- Middle piece of a mobile robot's moving bumper at each end. It holds a light strip and joins the two halves of the ring. Datum: x across from the middle, y from the robot's middle toward this end, z above the floor.
- Two 4 mm carrier plates meet at x 0, undersides at z 55, front edges at y 664. They have M5 nuts at x ±20 and ±74, y 651.
- Plastic skirt corners adjoin at x ±108, measured at y 700 and z 45; their ends slope inward by 15 degrees, and 1 degree of draft leans them away from this piece toward the top. Their tops are at z 113 and their lower edges at z 45.
- A lamp board, 196 x 30 x 1.6 mm, and a flush lens, 191.8 x 21.8 x 3 mm, are centred at z 63.
- The frame behind needs everything above z 59 to stay beyond y 640.
- An 800 N foot may stand on its nose, about y 675.
- 240 a year.

The same section serves along the whole piece, and it needs grooves that no press brake can form. An extruded 6063 profile gives both. A year needs only some 50 m of it.

The front face stands at y 686, with a 6 mm wall. A window is milled right through it, and the lens fills the outer 3 mm flush. Behind it, two grooves 2 mm wide hold the board by its edges; it slides in from an end. Above the lamp the profile slopes back and ends in a flange level with the skirt's top.

A 4 mm flange lies under the carriers and ties them together with four M5 screws. The foot's 800 N acts 24 mm ahead of them. Over the 167 mm left between the holes that makes about 43 MPa. The lamp window leaves only about 7 mm of front wall at each end. If the wall were 3 mm thick, the foot would act 9.5 mm behind its middle, and the 7600 N mm would make about 360 MPa in the two strips, the glued lens not counted. 6063-T6 yields at about 170 MPa, so the nose would give way under the foot. The wall is therefore 6 mm thick, its inner face at y 680. The foot acts 8 mm behind its middle, and the 6400 N mm make about 76 MPa. The direct load adds 10, which makes 86 MPa, or about 130 with the foot halfway to one end. The nose is still to be load-tested.

The ends are mitred by 15 degrees and leave 0.5 mm to each skirt corner at the lower edge. The skirt's draft opens this to about 1.7 mm at the top.

CAD program (CadQuery, mm):

```python
"""Strip housing. The origin is the brief's, but x here is the brief's y, y its z, and z its x."""

import math
import cadquery as cq

SIDES = (1, -1)  # left, right
CLEAR = {3: 3.4, 4: 4.5, 5: 5.5, 6: 6.6, 8: 9, 10: 11}
HALF_LENGTH = 700
SKIRT_END_LOW = 45
SKIRT_TOP = 113
SKIRT_OPENING = (372, 643)
END_NOTCH = 108
END_MITRE = 15
FRONT_WALL = 6  # 3 would yield beside the window, under a foot on the nose
SEAM = 0.5
LAMP_Z, STRIP_Y = 63, 686
STRIP_WINDOW = (192, 22)
WINDOW_R = 3.5
STRIP_BOARD_Y = 673
HOUSING_SCREWS = ((20, 651), (74, 651))
CARRIER_Z = 55

HOUSING_SECTION = [(STRIP_Y, SKIRT_END_LOW), (STRIP_Y, 81), (664, 99), (664, SKIRT_TOP), (SKIRT_OPENING[1], SKIRT_TOP), (SKIRT_OPENING[1], 110), (661, 110), (661, 97.5), (670, 90), (670, 76), (STRIP_BOARD_Y, 76),
                   (STRIP_BOARD_Y, 78.3), (675, 78.3), (675, 76), (677.5, 76), (677.5, 84), (STRIP_Y - FRONT_WALL, 82), (STRIP_Y - FRONT_WALL, 50), (675, 50), (675, 47.7), (STRIP_BOARD_Y, 47.7), (STRIP_BOARD_Y, 50), (662, 50),
                   (659, CARRIER_Z), (SKIRT_OPENING[1], CARRIER_Z), (SKIRT_OPENING[1], CARRIER_Z - 4), (657, CARRIER_Z - 4), (661, SKIRT_END_LOW)]
HOUSING_END = (HALF_LENGTH, END_NOTCH - SEAM)


def mitred(section, end, angle):
    x, z = end
    depth = 100
    inner_z = z - depth * math.tan(math.radians(angle))
    plan = (
        cq.Workplane("XZ")
        .polyline([(x, -z), (x, z), (x - depth, inner_z), (x - depth, -inner_z)])
        .close()
        .extrude(-2 * SKIRT_TOP)
    )
    return cq.Workplane("XY").polyline(section).close().extrude(z, both=True).intersect(plan)


window = (
    cq.Workplane("YZ", origin=(STRIP_Y, LAMP_Z, 0))
    .rect(STRIP_WINDOW[1], STRIP_WINDOW[0])
    .extrude(-FRONT_WALL)
    .edges("|X")
    .fillet(WINDOW_R)
)
screw_holes = (
    cq.Workplane("XZ", origin=(0, CARRIER_Z, 0))
    .pushPoints([(y, s * x) for x, y in HOUSING_SCREWS for s in SIDES])
    .circle(CLEAR[5] / 2)
    .extrude(4)
)

housing = mitred(HOUSING_SECTION, HOUSING_END, END_MITRE).cut(window).cut(screw_holes)

result = housing
```
